This link joins a robot's upper arm to its forearm and holds the forearm's roll drive. Origin: middle of the elbow axis (y); x rearward, z up; mm.

- Turns between fork faces 129 apart.
- Elbow gear hub: Ø90, face at y 51, sixteen M4 on Ø77. A cap behind it needs a Ø60 bore.
- Opposite bearing: Ø115 × 13, outer face at y -63.
- Roll axis: parallel to x at z 45. Gear hub Ø75, face at x -82, sixteen M3 on Ø62.
- Forearm seam at x -110, with a Ø110 lip seal.
- Roll motor: 40 square, 100 long, axis at z -10, running back from x -45.5. Its 4 mm plate takes M4 at z -12 and 3, y ±27. Motor, belt and plugs must be reachable with the forearm on.
- Cables come in through the bearing's axle, bored Ø80. Their reel takes two M4 at y -44.5 (x 30.6, z 9.4 and x 14.5, z 28.5), and the earth wire an M4 between them (x 21.4, z 18).
- Plug carrier: two M3 at x 30.1, y ±29.5, z 20.1, driven in from behind at 40° above level.
- Zero gauge: two pin holes Ø3 × 6, one open upward at x 6, y 52, z 73.3, the other sideways at x -97, y 60.8, z 50.
- Loads: 160 N m peak about the elbow; up to 71 J when its wall lands on a urethane stop.
- Dust, oil mist. 300 yearly.

Two axes at right angles and a motor room in one piece call for a cored casting, so this is sand cast A356, milled from six directions. The body is 126 mm wide, which leaves 1.5 mm to each fork face.

An 8 mm wall carries the elbow gear's hub and a 6 mm bulkhead the roll gear's. Elsewhere the wall is 5 mm, but between the back cover's recess and the bore behind the bearing only 2 mm are left. Sand casting won't fill so thin a web, so it is cast 4 mm thick and milled down from the recess. The motor lies between bulkhead and back, with its plate on two machined pads at x -49.5.

For access I cut the back off on a plane tilted 40°, 36 mm from the elbow axis. Its opening is 70 mm wide, so the 40 mm motor and the belt pass with the forearm in place. That plane would cut into the face for the elbow gear's screw heads, so this face has a flat on that side and the hub takes 13 screws of a possible 16. The walls that land on the stops have to be proved by test.

CAD program (FreeCAD, mm):

```python
"""Elbow housing. J1 to J6 are the robot's axes, counted from its base: J3 is the elbow axis, J4 the forearm's roll axis."""

import math
import FreeCAD as App
import Part
from FreeCAD import Vector

OFFSET = 45  # J3 to the J4 axis
DRAFT = math.tan(math.radians(1.2))  # every outer cast face leans so much from the parting
FORK3 = 66  # half gap of the elbow's fork, as cast
BOSS_H = 1.5
CHEEK_GAP = 1.5
NOSE = 110  # J3 to the J4 seam
ELBOW_ROWS = [(-NOSE - 6, OFFSET - 60, OFFSET + 60, 60, 2), (-104, -16, 104.5, 60.5, 2), (-90, -21, 102, 62, (2.4, 2.1)), (-72, -36, 98, 66, (4.5, 2.6)),
              (-50, -57, 93.5, 68, (9, 3.6)), (-25, -71, 88, 68, (12, 6)), (0, -75, 75, 68, 12)]
X, Y, Z = Vector(1, 0, 0), Vector(0, 1, 0), Vector(0, 0, 1)


def quarter(n):
    """Poles of one quarter of a section of fullness n, from (1, 0) to (0, 1)."""
    full = 0.5 ** (1 / n)
    k = (8 * min(full, 0.8) - 4) / 3
    square = max(full - 0.8, 0) / (31 / 32 - 0.8)
    side = [(1, 0), *((u + (1 - u) * square, v + (1 - v) * square) for u, v in ((1, 0.6 * k), (0.7 + 0.3 * k, 0.3 + 0.6 * k)))]
    return side + [(v, u) for u, v in reversed(side)]


def section(row):
    """The four edges of a section. They lean in from the parting at y = 0 by the draft."""
    at, low, high, half, n_low, n_high = row
    mid, depth, edges = (low + high) / 2, (high - low) / 2, []
    for way, side in ((1, 1), (-1, 1), (-1, -1), (1, -1)):
        poles = [Vector(at, side * half * v, mid + way * u * (depth - DRAFT * half * v)) for u, v in quarter(n_high if way > 0 else n_low)][::way * side]
        curve = Part.BezierCurve()
        curve.setPoles(poles)
        edges.append(curve.toShape())
    return edges


def even(rows, count):
    """Rows at even steps, on curves that pass through the given ones without overshooting."""
    steps = [math.hypot(b[0] - a[0], max(abs(v - u) for u, v in zip(a[1:4], b[1:4]))) for a, b in zip(rows, rows[1:])]
    rates = [[(v - u) / h for u, v in zip(a, b)] for a, b, h in zip(rows, rows[1:], steps)]
    slopes = [rates[0], *([2 * p * q / (p + q) if p * q > 0 else 0 for p, q in zip(a, b)] for a, b in zip(rates, rates[1:])), rates[-1]]
    out = []
    for i in range(count):
        s, k = i * sum(steps) / (count - 1), 0
        while k < len(steps) - 1 and s > steps[k]:
            s, k = s - steps[k], k + 1
        t, h = s / steps[k], steps[k]
        out.append([(1 + 2 * t) * (1 - t) ** 2 * a + t * (1 - t) ** 2 * h * p + t * t * (3 - 2 * t) * b + t * t * (t - 1) * h * q
                    for a, b, p, q in zip(rows[k], rows[k + 1], slopes[k], slopes[k + 1])])
    return out


def body(rows, wall=0):
    """A smooth solid through the rows, or the room inside a wall. The last row is closed round the joint's axis."""
    count = len(rows) + 4
    rows = [(*r[:4], *(r[4] if isinstance(r[4], tuple) else (r[4], r[4]))) for r in rows]
    near = [(rows[max(k - 1, 0)], rows[k + 1]) for k in range(len(rows) - 1)]
    thick = [[wall * math.hypot(1, (b[i] - a[i]) / (b[0] - a[0])) for i in (1, 2, 3)] for a, b in near] + [[wall] * 3]
    rows = even([(r[0], r[1] + t[0], r[2] - t[1], r[3] - t[2], *r[4:]) for r, t in zip(rows, thick)], count)
    loft = Part.makeLoft([Part.Wire(section(r)) for r in rows], True, False, False, 8)
    flank = [f for f in loft.Faces if f.CenterOfMass.x < -1]
    edges = section(rows[-1])
    skin = Part.makeCompound(flank + [e.revolve(Vector(0, 0, 0), Y, 180) for e in (edges[0], edges[3])])
    skin.sewShape()
    solid = Part.makeSolid(skin.Shells[0])
    if not solid.isValid():
        solid.fix(1e-6, 1e-6, 1e-3)
    return solid


PITCH = {3: 0.5, 4: 0.7}
CLEAR = {3: 3.4, 4: 4.5}
HEAD = {3: 5.5, 4: 7}
STOCK = 2  # cast faces stand so far over machined ones
LEAD = 0.5  # lead-in chamfer
PRESS = 0.04  # a bearing seat is so much under its ring: P7
POINT = math.tan(math.radians(20))  # 140 degree drill


def frame(at, way, turn=0):
    """A place whose Z points along way."""
    x = Z if abs(way.x) > 0.99 else Y.cross(way) if abs(way.x) > 0.01 else X
    return App.Placement(at, App.Rotation(x, way.cross(x), way, "ZXY") * App.Rotation(Z, turn))


def moved(shape, place):
    return shape.transformed(place.toMatrix())


def spots(place, points, z=0):
    return [place.multVec(Vector(x, y, z)) for x, y in points]


def polar(r, angle):
    return r * math.cos(math.radians(angle)), r * math.sin(math.radians(angle))


def circle(pcd, angles):
    return [polar(pcd / 2, a) for a in angles]


def every(count, start=0):
    return [start + 360 * k / count for k in range(count)]


def round_tool(points):
    """A round piece from its half section, as (radius, z)."""
    outline = [Vector(r, 0, z) for r, z in points]
    return Part.Face(Part.makePolygon(outline + outline[:1])).revolve(Vector(0, 0, 0), Z, 360)


def block(x0, x1, y0, y1, z0, z1):
    return Part.makeBox(x1 - x0, abs(y1 - y0), z1 - z0, Vector(x0, min(y0, y1), z0))


def rod(at, way, d, length):
    return moved(Part.makeCylinder(d / 2, length), frame(at, way, 7))


def seat(at, way, d, depth, fit=False):
    """A bore; one that fits has a lead-in. way points out of the mouth."""
    r = d / 2
    mouth = [(r + LEAD + 0.2, 0.2), (r, -LEAD)] if fit else [(r, 0.2)]
    return moved(round_tool([(0, 0.2), *mouth, (r, -depth), (0, -depth)]), frame(at, way, 7))


def holes(points, way, d, depth, tap=False):
    """Drilled holes; way points out of the mouth."""
    r = d / 2
    core, deep = (r - PITCH[d] / 2, depth + 2.5 * PITCH[d]) if tap else (r, depth)
    pilot = [(core, -depth), (core, -deep)] if tap else []
    tool = round_tool([(0, 0.2), (r, 0.2), (r, -depth), *pilot, (0, -deep - core * POINT)])
    return [moved(tool, frame(p, way, 7)) for p in points]


# hub, its bolt circle, bolt angles and bolt size
REDUCER = {3: (90, 77, every(16, 5), 4), 4: (75, 62, every(16, 11.25), 3)}
HUB_SCREWS = {j: [a for a in g[2] if not (j == 3 and a > 280)] for j, g in REDUCER.items()}
BEARING = (115, 13)  # outer diameter, width
LIP = (100, 110)  # shaft, bore
BELT = (15, 30, 225)  # J4: motor teeth, gear teeth, length
BELT_PITCH = 5
PITCH_LINE = 0.57


def tip_r(teeth):
    return teeth * BELT_PITCH / math.tau - PITCH_LINE


def centres():
    """Centre distance of the belt."""
    a, b, length = BELT
    straight = (length - (a + b) * BELT_PITCH / 2) / 2
    return round(straight - (tip_r(b) - tip_r(a)) ** 2 / (2 * straight), 1)


SIDE = FORK3 - BOSS_H - CHEEK_GAP  # half width of the link in the fork
HUB_Y = 75 - 24
HUB_WALL = {3: 8, 4: 6}  # at J4 the screw heads lie 2 behind the flange that guides the belt
J4_HUB = -82
HUB = {3: (Y * HUB_Y, Y), 4: (Vector(J4_HUB, 0, OFFSET), -X)}
PLATE_T = 4
J4_MOTOR_X = -45.5
PLATE = frame(Vector(J4_MOTOR_X, 0, OFFSET - centres()), -X)
SLOTS = [(x, s * 27) for x in (-2, 13) for s in (1, -1)]
SLOT_BOLT = 4
ZERO_D, ZERO_DEPTH = 3, 6
ZERO = [(Vector(6, 52, 73.3), Z), (Vector(-97, 60.8, OFFSET + 5), Y)]
REEL_FLOOR, REEL_BOLT, REEL_BOLTS = 44.5, 4, circle(64, (17, 63))
REEL_SEAT = frame(-Y * REEL_FLOOR, -Y)


def hub_seats(j, hole):
    """Pilot and centre hole of the wall that takes a reducer's hub."""
    at, way = HUB[j]
    deep = 4 if j == 4 else SIDE - HUB_Y
    return [seat(at + way * deep, way, REDUCER[j][0], deep, True), seat(at, way, hole, HUB_WALL[j] + 2.5, j != 4)]


def hub_bolts(j):
    at, way = HUB[j]
    pcd, bolt = REDUCER[j][1], REDUCER[j][3]
    return holes(spots(frame(at, way), circle(pcd, HUB_SCREWS[j])), way, CLEAR[bolt], HUB_WALL[j] + 2.2)


def back_face(j):
    """Place, diameter and depth of the inner face of that wall."""
    at, way = HUB[j]
    return at - way * (HUB_WALL[j] + 2.8), REDUCER[j][1] + HEAD[REDUCER[j][3]] + 1.5, 2.8


ELBOW_WALL = 5
BACK_TILT, BACK_OFF, BACK_HALF, BACK_OPEN = 40, 36, 42, 35  # the back cover
BACK_WAY = Vector(polar(1, BACK_TILT)[0], 0, polar(1, BACK_TILT)[1])
BACK = frame(BACK_WAY * BACK_OFF, BACK_WAY)  # x runs down the slope
BACK_BOLTS = [(x, s * 30) for x in (-66, 54) for s in (1, -1)]
ELBOW_EARTH = frame(BACK_WAY * 28 - Y * REEL_FLOOR, -Y, BACK_TILT)  # between the reel's feet, on a lug of the back cover's rim
CARRIER_BOLTS = [(4, s * 29.5) for s in (1, -1)]  # in two bosses of that rim
HEAD_FACE_R, HEAD_FACE_END = 18, BACK_OFF - 3  # the face for the J3 hub's screw heads stops short of the back cover's seat
J4_PAD = (21, 35, -18, 10)  # y from, to; z from, to


def back_notch(lift=0, half=BACK_HALF):
    return moved(block(-150, 150, -half, half, lift, 80), BACK)


def head_face():
    """A circle with a flat toward the back cover, cut to its depth."""
    at, d, depth = back_face(3)
    r, slope = d / 2, Y.cross(BACK_WAY)
    rise = HEAD_FACE_END - HEAD_FACE_R
    side = math.sqrt((r - HEAD_FACE_R) ** 2 - rise ** 2)
    grow = r / (r - HEAD_FACE_R)
    middle = (math.atan2(rise, side) + math.pi / 2) / 2
    corner = [(side * grow, rise * grow), (side + HEAD_FACE_R * math.cos(middle), rise + HEAD_FACE_R * math.sin(middle)), (side, HEAD_FACE_END)]
    p = [at + slope * u + BACK_WAY * v for u, v in corner + [(-u, v) for u, v in reversed(corner)]]
    outline = Part.Wire([Part.Arc(p[0], p[1], p[2]).toShape(), Part.LineSegment(p[2], p[3]).toShape(),
                         Part.Arc(p[3], p[4], p[5]).toShape(), Part.Arc(p[5], at - BACK_WAY * r, p[0]).toShape()])
    return Part.Face(outline).extrude(Y * depth)


def elbow_room():
    """J4 motor room between the bulkhead and the back cover"""
    bulkhead, wall = J4_HUB + HUB_WALL[4] + STOCK, HUB_Y - HUB_WALL[3] - STOCK
    room = body(ELBOW_ROWS, ELBOW_WALL).common(block(bulkhead, 99, -47, wall, -99, 120))
    room = room.cut(back_notch(-5, 60))
    opening = block(-78, 58, -BACK_OPEN, BACK_OPEN, -8, 6)
    opening = opening.makeFillet(26, [e for e in opening.Edges if e.BoundBox.ZLength > 13])
    room = room.fuse(moved(opening, BACK))
    room = room.cut([rod(p, -BACK_WAY, 9, 9) for p in spots(BACK, BACK_BOLTS)])
    room = room.cut([moved(block(x - 4.5, x + 4.5, 0.85 * y, 1.3 * y, -9, 0), BACK) for x, y in CARRIER_BOLTS])
    room = room.cut([block(-80, J4_MOTOR_X - PLATE_T + STOCK, s * J4_PAD[0], s * J4_PAD[1], *J4_PAD[2:]) for s in (1, -1)])
    room = room.fuse([rod(Y * -44, -Y, 109, 28), rod(Y * 30, Y, 48, 42), rod(Vector(-60, 0, OFFSET), -X, 40, 58)])
    return room.cut(moved(block(-6, 7, -18, 18, BACK_OPEN - REEL_FLOOR, STOCK), ELBOW_EARTH))


half, pad = SIDE, J4_MOTOR_X - PLATE_T
part = body(ELBOW_ROWS).common(block(-NOSE, 99, -half, half, -99, 120))
for tool in (back_notch(), elbow_room(), head_face(),
             block(pad, pad + 3, -J4_PAD[1] - 0.5, J4_PAD[1] + 0.5, J4_PAD[2] - 0.5, J4_PAD[3] + 0.5)):
    part = part.cut(tool)

# J3 hub
part = part.cut(hub_seats(3, 60))
part = part.cut(hub_bolts(3))

# J3 bearing, reel and earth thread
earth = ELBOW_EARTH.Base
part = part.cut([seat(-Y * SIDE, -Y, BEARING[0] - PRESS, BEARING[1], True), seat(earth - Y * STOCK, -Y, 42, STOCK)])
part = part.cut(holes(spots(REEL_SEAT, REEL_BOLTS) + [earth], -Y, REEL_BOLT, 11, True))

# nose: seal seat, spigot clearance, screw clearance and J4 hub
nose = Vector(-NOSE, 0, OFFSET)
inner_at, inner_d, inner_depth = back_face(4)
part = part.cut([seat(nose, -X, LIP[1], 6, True), seat(nose, -X, LIP[0] + 2, 9), seat(nose, -X, 92, NOSE + J4_HUB - 4),
                 *hub_seats(4, 44), seat(inner_at, X, inner_d, inner_depth)])
part = part.cut(hub_bolts(4))

# cover screws and plug carrier
part = part.cut(holes(spots(BACK, BACK_BOLTS + CARRIER_BOLTS), BACK_WAY, 3, 6, True))

# motor plate and zero holes
part = part.cut(holes(spots(PLATE, SLOTS, PLATE_T), X, SLOT_BOLT, 10, True))
for at, way in ZERO:
    part = part.cut(holes([at], way, ZERO_D, ZERO_DEPTH))

result = part.removeSplitter()
Part.show(result)
```
